- A lidar's round head hangs down through a hole in the formed plastic floor cover of a delivery robot's cabinet. This part shuts the gap round it against dust and mop water.
- From the lidar's axis: the head is 54 mm in diameter and the hole 58 mm.
- The part lies on top of the cover. A plate there has an opening that leaves 36 mm round the axis.
- The lidar's square foot, 56 mm wide, stops 3 mm above the cover.
- For service the lidar is pulled up and put back from above, so the part must let it pass and close again.
- No load. Indoors, damp cleaning.
- 200 a year.

A gap of 2 mm all round has to close, yet the lidar must slide out. A flat rubber ring does both if its bore is slightly too small. I make the bore about 52.6 mm, so it stretches by some 2.5% on the 54 mm head and grips it lightly.

Outside, the ring is 70 mm across. It laps the cover by 6 mm beyond the hole, which gives its adhesive a seat, and stays 1 mm clear of the plate's opening. The sheet is 2 mm thick, leaving 1 mm under the lidar's foot, so the foot never presses on it.

EPDM withstands water and cleaning agents. The ring is laser cut from plain sheet, and a ring of double-sided tape, 60 mm inside and 70 mm outside, holds it to the cover. The tape must be one made for EPDM, since common tape holds poorly on this rubber and the ring could come up with the lidar. Self-adhesive sheet would leave the 2.7 mm that overhang the hole sticky, to catch dust and smear the lidar's head as it is pulled up. At 200 a year a punching die isn't worth having, and no screws or clips are needed.

The part in CadQuery (millimetres):

```python
"""Lidar collar."""

import cadquery as cq

COLLAR_T, COLLAR_LAP, COLLAR_GRIP = 2, 6, 0.025  # thickness, lap on the cover beyond the hole, and the share by which the bore is smaller than the head
LIDAR_D = 54
LIDAR_HOLE = 58

bore = round(LIDAR_D * (1 - COLLAR_GRIP), 1) / 2
result = (
    cq.Workplane("XY")
    .circle(LIDAR_HOLE / 2 + COLLAR_LAP)
    .circle(bore)
    .extrude(COLLAR_T)
)
```
